Inside a robot's turret, a bundle of cables 40 mm across rises on the swivel axis. It leaves a steel sleeve, 58 bore and 70 outside, whose end is level with the deck. From 29 mm above that end, a thin aluminium guard tube, 48 outside and 44 bore, carries on upward for 295 mm. One piece must join the two, hold the tube upright on the axis and keep dirt out of the joint. It turns with the turret, while the cables twist inside it by half a turn each way, so nothing may catch them. It carries only the tube's weight and light knocks. 800 a year.

Both neighbours are round and on one axis, so this is a turned piece. Hollow bar of 6061 saves most of the boring and matches the light tube.

The lower end is a spigot 57.8 mm in diameter and 10 long, for glue in the 58 bore. A collar 64 x 4 rests on the sleeve's rim and sets the height. The upper end has a socket 48.2 in diameter and 10 deep. Both joints thus have 0.1 mm a side for adhesive and the same length. The socket's mouth has a 1.5 mm chamfer, to start the tube and hold a little spare glue.

The bore is 44, flush with the tube, so the cables meet no step there, and its lower edge is chamfered. The body between is 55 across, which leaves a 3.4 mm wall round the socket. Overall length is 49 mm.

The part in CadQuery (millimetres):

```python
"""Tube foot. It is drawn upside down: z = 0 is the collar's face on the sleeve's rim, and +z points down into the sleeve."""

import cadquery as cq

DECK_TOP = 281
SLEEVE_BORE = 58
LUG_TOP = 576
LUG_PILLAR = 30
TOP_CLAMP_Z = LUG_TOP + LUG_PILLAR
HARNESS_TUBE, HARNESS_TUBE_WALL, HARNESS_TUBE_LENGTH = 48, 2, 295
HARNESS_TUBE_Z = TOP_CLAMP_Z - 1 - HARNESS_TUBE_LENGTH
TUBE_FOOT, TUBE_FOOT_COLLAR, TUBE_FOOT_SEAT, TUBE_FOOT_MOUTH, GLUE_GAP = 55, (64, 4), 10, 1.5, 0.2  # its socket and its spigot are equally long
TUBE_FOOT_HIGH = HARNESS_TUBE_Z + TUBE_FOOT_SEAT - DECK_TOP

edge = 1  # chamfer of both ends
body_r = TUBE_FOOT / 2
collar_r = TUBE_FOOT_COLLAR[0] / 2
spigot_r = (SLEEVE_BORE - GLUE_GAP) / 2
bore_r = HARNESS_TUBE / 2 - HARNESS_TUBE_WALL
socket_r = (HARNESS_TUBE + GLUE_GAP) / 2

TUBE_FOOT_PROFILE = [
    # body, collar and spigot
    (body_r - edge, -TUBE_FOOT_HIGH),
    (body_r, -TUBE_FOOT_HIGH + edge),
    (body_r, -TUBE_FOOT_COLLAR[1]),
    (collar_r, -TUBE_FOOT_COLLAR[1]),
    (collar_r, 0),
    (spigot_r, 0),
    (spigot_r, TUBE_FOOT_SEAT - edge),
    (spigot_r - edge, TUBE_FOOT_SEAT),
    # bore and the tube's socket
    (bore_r + edge, TUBE_FOOT_SEAT),
    (bore_r, TUBE_FOOT_SEAT - edge),
    (bore_r, -TUBE_FOOT_HIGH + TUBE_FOOT_SEAT),
    (socket_r, -TUBE_FOOT_HIGH + TUBE_FOOT_SEAT),
    (socket_r, -TUBE_FOOT_HIGH + TUBE_FOOT_MOUTH),
    (socket_r + TUBE_FOOT_MOUTH, -TUBE_FOOT_HIGH),
]

result = cq.Workplane("XZ").polyline(TUBE_FOOT_PROFILE).close().revolve(360, (0, 0), (0, 1))
```
